Two springs between the handles of small pliers push on each other's ends to open the jaws. This is one of them. Datum: the front end of its seat on the handle, with x along the seat toward the free end and z off the seat.

- Seat: flat, 4 mm wide, from x = −6 to 0, with a 1.4 mm rivet at x = −3.
- From x = 3 to 19 the handle lies 1.9 mm below the seat.
- The other spring, 0.5 mm thick, comes down square to the seat and meets this one at x = 26.1, z = 3.1. It ends in a 1.2 mm wide tongue, 1.1 mm past that point, between two shoulders.
- The ends must not slip past each other or sideways.
- The springs meet as above with the jaws open 20°. They must still press on each other there, to overcome the pivot's drag.
- Each closing pushes the end about 4 mm toward the handle; 100,000 closings.
- The slot round the spring is 4 mm wide at the rear of the seat and 4.9 mm at its mouth.
- Indoor use, skin contact.
- 200,000 a year.

Four millimetres of travel in so short a spring makes strain the main concern. A strip of spring steel 0.5 mm thick, free over 26.5 mm, keeps it low. Stamping suits the flat shape and the volume, and nickel plating protects it from the hand.

A 17 mm arm leads to a 21° knee and a 9.5 mm blade. A 16° knee would lift the blade just to the meeting point: the spring would only touch the other one there, without pressing, and the pivot's drag would stop the jaws short of 20°. The further 5° raise the free end by 9.5 × (sin 21° − sin 16°) = 0.8 mm. With the jaws open, the other spring holds the end down by that much, against a force of 205,000 × 4 × 0.5³ × 0.8 / (4 × 26.5³) = 1.1 N. When the end is bent about 3.9 mm from its free shape, the knee lands on the handle and the root bends no further. Strain there is 3 × 0.5 × 3.9 / (2 × 26.5²) = 0.42%. With the 21° knee, closing bends the end about 4.8 mm in all; the last 0.9 mm bends the spring over the knee, where strain reaches about 0.5%. The knee's inside radius is 4 mm, eight thicknesses.

The end is a fork. Its 2 mm notch takes the tongue with 0.4 mm a side, and two 1 mm prongs reach 1.5 mm past the meeting point, where the other spring's shoulders bear on them. The outer corners are chamfered 0.5 mm. A 1.5 mm hole in the tail takes the rivet.

The model, in OpenSCAD:

```openscad
// Fork leaf in its free shape; with the jaws open, the other leaf holds its end 0.8 mm lower.

$fn = 96;

OPENING = 20; // angle at which the springs hold the jaws
LEAF_THICK = 0.5;
LEAF_WIDTH = 4;
BLADE_ANGLE = 43;
BLADE_LENGTH = 9.5; // the blade begins inside the grip
ARM_LENGTH = 17; // the arm flexes with the blade, the tail lies on the seat
TAIL_LENGTH = 6;
LEAF_BEND = 21; // the knee between arm and blade: 16 degrees to reach the other leaf, 5 to press on it
LEAF_RADIUS = 4;
PRONG_LENGTH = 1.5;
LEAF_CHAMFER = 0.5;
NOTCH_WIDTH = 2;
NOTCH_RADIUS = 0.25;
RIVET_HOLE = 1.5;
LEAF_SETBACK = LEAF_THICK * tan(2 * BLADE_ANGLE + OPENING - 90); // shoulders and notch bear on the other leaf

eps = 0.01;

// direction of the blade
ux = cos(LEAF_BEND);
uz = sin(LEAF_BEND);

// Side view point on the blade, `along` from the knee's unrounded corner and `depth` under the leaf's face.
function blade_point(along, depth) =
    [ARM_LENGTH + along * ux + depth * uz, LEAF_THICK + along * uz - depth * ux];

knee = LEAF_RADIUS * tan(LEAF_BEND / 2); // from the unrounded corner to the ends of the bend
blade_end = BLADE_LENGTH + PRONG_LENGTH;
knee_steps = 12;

// Side view point on the bend, `angle` from its arm end.
function knee_point(radius, angle) =
    [ARM_LENGTH - knee + radius * sin(angle), LEAF_THICK + LEAF_RADIUS - radius * cos(angle)];

// Leaf in side view, slightly long at the prongs, which are trimmed by prong_cut().
module spring() {
    rotate([90, 0, 0])
        linear_extrude(LEAF_WIDTH, center = true)
            polygon(concat(
                [[-TAIL_LENGTH, LEAF_THICK]],
                [for (i = [0 : knee_steps]) knee_point(LEAF_RADIUS, LEAF_BEND * i / knee_steps)],
                [blade_point(blade_end + eps, 0), blade_point(blade_end + eps, LEAF_THICK)],
                [for (i = [knee_steps : -1 : 0])
                    knee_point(LEAF_RADIUS + LEAF_THICK, LEAF_BEND * i / knee_steps)],
                [[-TAIL_LENGTH, 0]]
            ));
}

// Chamfers for the two outer corners of an end that faces +x at x = 0.
module corner_cuts() {
    for (m = [0, 1])
        mirror([0, m, 0])
            translate([0, LEAF_WIDTH / 2])
                polygon([
                    [-LEAF_CHAMFER - eps, eps],
                    [eps, -LEAF_CHAMFER - eps],
                    [eps, eps]
                ]);
}

// Everything to remove around the prongs, seen on the blade's face from the leaf tip.
module prong_cut() {
    // notch, rounded at its bottom and at its mouth
    offset(r = -NOTCH_RADIUS) offset(delta = NOTCH_RADIUS)
        offset(r = NOTCH_RADIUS) offset(delta = -NOTCH_RADIUS)
            union() {
                translate([PRONG_LENGTH - LEAF_SETBACK, 0])
                    square([2 * PRONG_LENGTH, NOTCH_WIDTH], center = true);
                translate([PRONG_LENGTH, -LEAF_WIDTH])
                    square([PRONG_LENGTH, 2 * LEAF_WIDTH]);
            }

    // outer corners of the prongs
    translate([PRONG_LENGTH, 0])
        corner_cuts();
}

difference() {
    spring();

    // notch and ends of the prongs
    translate([ARM_LENGTH + BLADE_LENGTH * ux, 0, LEAF_THICK + BLADE_LENGTH * uz])
        rotate([0, -LEAF_BEND, 0])
            linear_extrude(2, center = true)
                prong_cut();

    // outer corners of the tail
    translate([-TAIL_LENGTH, 0, -eps])
        linear_extrude(LEAF_THICK + 2 * eps)
            mirror([1, 0, 0])
                corner_cuts();

    // rivet
    translate([-TAIL_LENGTH / 2, 0, -eps])
        cylinder(d = RIVET_HOLE, h = LEAF_THICK + 2 * eps);
}
```
